- One of two level members in the frame that carries four suction cups and a 150 kg pane.
- Datum: the centre of the hub, a 12 mm round plate, 170 mm across, on whose front face the member lies.
- The two members run 55 mm above and below the centre.
- They end at two uprights, 40 mm square, whose inner faces are 280 mm either side.
- Six M10 cap screws hold the hub, with heads 16 mm across on a 125 mm circle. Two of them lie under each member, 31 mm either side and 54 mm from the centre, and must be reached from the front.
- The pane can come as near as 73 mm to the hub's face.
- Load: each end carries a quarter of the pane, 300 mm from the centre. If a vacuum circuit fails with the pane lying flat, one cup, 400 mm along each upright, takes 736 N.
- 40 a year.

Weight here hangs at the far end of a boom, so the tube should be light. Square tube 40 x 40 x 3 in S355 matches the uprights, and the joints are plain square cuts. At each upright a fillet weld runs along the tube's top and underside; front and back lie flush, and a butt weld fills the groove that the upright's 6 mm corner leaves there. It is 560 mm long.

The screws are the awkward part. Moving them isn't possible, so the tube is drilled right through with two 19 mm holes. A 16 mm head and its key pass in from the front and the head sits on the hub, not on the tube's thin wall.

The hub's welds hold the tube along these holes, so it bends most at the hub's edge, 65 mm out. In the failed case the two members, 110 mm apart, resist 736 N x 400 mm with 2.7 kN each. With the pane's weight that is 3.0 kN on a lever of 235 mm: 0.71 kN m, or about 150 MPa on 4.7 cm³.

The part in CadQuery (millimetres):

```python
"""Cross tube. The origin is its own middle, 20 in front of the hub's face and 55 above or below the hub's centre; x runs along the tube and z toward the pane."""

import cadquery as cq

HUB_PCD = 125
SCREW_ROOM = 19
TUBE = 40
TUBE_WALL = 3
CUP_ACROSS = 600
SIDES = (-1, 1)


def box_section(length, width, height, wall):
    """EN 10219 hollow section, along x."""
    outside = cq.Workplane("XY").box(length, width, height).edges("|X").fillet(2 * wall)
    inside = (
        cq.Workplane("XY")
        .box(length, width - 2 * wall, height - 2 * wall)
        .edges("|X")
        .fillet(wall)
    )
    return outside.cut(inside)


tube = box_section(CUP_ACROSS - TUBE, TUBE, TUBE, TUBE_WALL)

# room for two of the hub's screws
screw_room = (
    cq.Workplane("XY")
    .pushPoints([(side * HUB_PCD / 4, 0) for side in SIDES])
    .circle(SCREW_ROOM / 2)
    .extrude(TUBE, both=True)
)

result = tube.cut(screw_room)
```
